- Takes a motor's torque to the plastic wheel of a bed actuator. Datum: the wheel's axis height; the motor is above.
- Wheel: 24 right-hand teeth, module 1.5, helix 10.6°, pressure angle 20°. Pitch radius 18.31 mm, tip radius 19.56. The teeth are 2.7 mm thick at the pitch circle. Axes crossed at 90°, 22.4 mm apart; backlash 0.3 mm.
- Motor shaft: 8 h6, its end at 18.5 mm; the motor's pilot boss begins at 30 mm.
- Tip bearing: 4 mm bore, 4 mm wide, from −17 to −13 mm, fitted last.
- The worm goes in from above through a 13 mm hole.
- Loads: 0.47 N m at full push, 420 N of thrust, about 120 N on the tip bearing; 2520 rpm at most, greased.

The wheel's thick teeth decide the thread. One pitch is 4.79 mm, so 2.7 mm of tooth and 0.3 of backlash leave 1.8 mm for the worm's single right-hand thread. Steel can afford that: 42CrMo4, turned, with the thread cut on the lathe.

The thread is 11.2 mm outside and 17 mm long. Its 5 mm root leaves 0.34 mm to the wheel's tips. The core bends with about 120 N × 15 mm = 1800 N mm from the tip, and the thrust, 4.09 mm off the axis, adds 420 × 4.09 = 1720. Together that is at most 32 × 3520/(π × 5³) = 287 MPa, reversed at every turn. 42CrMo4 quenched and tempered to 1000 MPa bears about 450 that way while smooth, which leaves a factor of only 1.6 for the notch at the thread's root. The root is drawn sharp: the threading tool's corners must be rounded to 0.3 mm, which still clears the wheel's tips, and a worm must be run at full push for the actuator's life before the series is made.

A hub of 11.6 mm, which still passes the 13 mm hole, is bored 12 mm deep to 7.97 H6. On the 8 h6 shaft that is 0.012 to 0.030 mm tight, estimated to hold at least 1460 N against 420 of thrust. No key or screw is needed. The hub ends 1.5 mm below the motor's boss.

The tip has a 4 k5 journal with a shoulder at −13 mm for the bearing.

The model, in build123d:

```python
"""Worm."""

from math import cos, pi, radians, tan
from build123d import *

def lean(length, angle):
    return length * tan(radians(angle))


MOTOR_Y = -22.4
MODULE = 1.5
TEETH = 24
PRESSURE_ANGLE = 20
HELIX = 10.6
TOOTH_EXTRA = 0.6
WHEEL_PITCH_R = MODULE * TEETH / cos(radians(HELIX)) / 2
WORM_LEAD = pi * MODULE / cos(radians(HELIX))
WORM_PITCH_R = -MOTOR_Y - WHEEL_PITCH_R
WORM_D, WORM_ROOT, WORM_SHANK, WORM_JOURNAL, WORM_HUB_D, WORM_BORE = 11.2, 5, 4.96, 4.005, 11.6, 7.97  # journal 4 k5; bore H6, for an 8 h6 shaft
WORM_TIP, WORM_SHOULDER, WORM_START, WORM_END, WORM_NECK, WORM_TOP, WORM_BORE_DEPTH = -17.5, -13, -8.5, 8.5, 13.5, 28.5, 12


def half_section(*points):
    """A profile of (radius, height) points, to revolve about Z."""
    with BuildSketch(Plane.XZ) as profile:
        with BuildLine():
            Polyline(*points, close=True)
        make_face()
    return profile.sketch


def thread_turn(lead, root_r, open_r, root_width, flank):
    """One right-handed turn of a trapezoidal groove, starting on +X."""
    mouth = root_width / 2 + lean(abs(open_r - root_r), flank)
    with BuildPart() as groove:
        with BuildLine() as path:
            Helix(lead, lead, root_r)
        section = half_section((root_r, -root_width / 2), (open_r, -mouth), (open_r, mouth), (root_r, root_width / 2))
        sweep(section, path.line, is_frenet=True)
    return groove.part


WORM_GROOVE = WORM_LEAD / 2 + TOOTH_EXTRA - lean(2 * WORM_PITCH_R - WORM_ROOT, PRESSURE_ANGLE)

r, shank, journal, hub, bore = WORM_D / 2, WORM_SHANK / 2, WORM_JOURNAL / 2, WORM_HUB_D / 2, WORM_BORE / 2
floor = WORM_TOP - WORM_BORE_DEPTH
with BuildPart() as worm:
    revolve(half_section((0, WORM_TIP + 1.7), (1, WORM_TIP), (journal - 0.4, WORM_TIP), (journal, WORM_TIP + 0.4), (journal, WORM_SHOULDER),
                         (shank, WORM_SHOULDER), (shank, WORM_START), (r, WORM_START), (r, WORM_END), (shank, WORM_END), (shank, WORM_NECK),
                         (r, WORM_NECK), (hub, WORM_NECK + hub - r), (hub, WORM_TOP), (bore + 0.4, WORM_TOP), (bore, WORM_TOP - 0.4),
                         (bore, floor), (0, floor)), Axis.Z)
    turn = thread_turn(WORM_LEAD, WORM_ROOT / 2, r + 0.2, WORM_GROOVE, PRESSURE_ANGLE)
    for k in range(-3, 2):
        add(Pos(0, 0, (k + 0.25) * WORM_LEAD) * turn, mode=Mode.SUBTRACT, clean=False)

result = worm.part
```
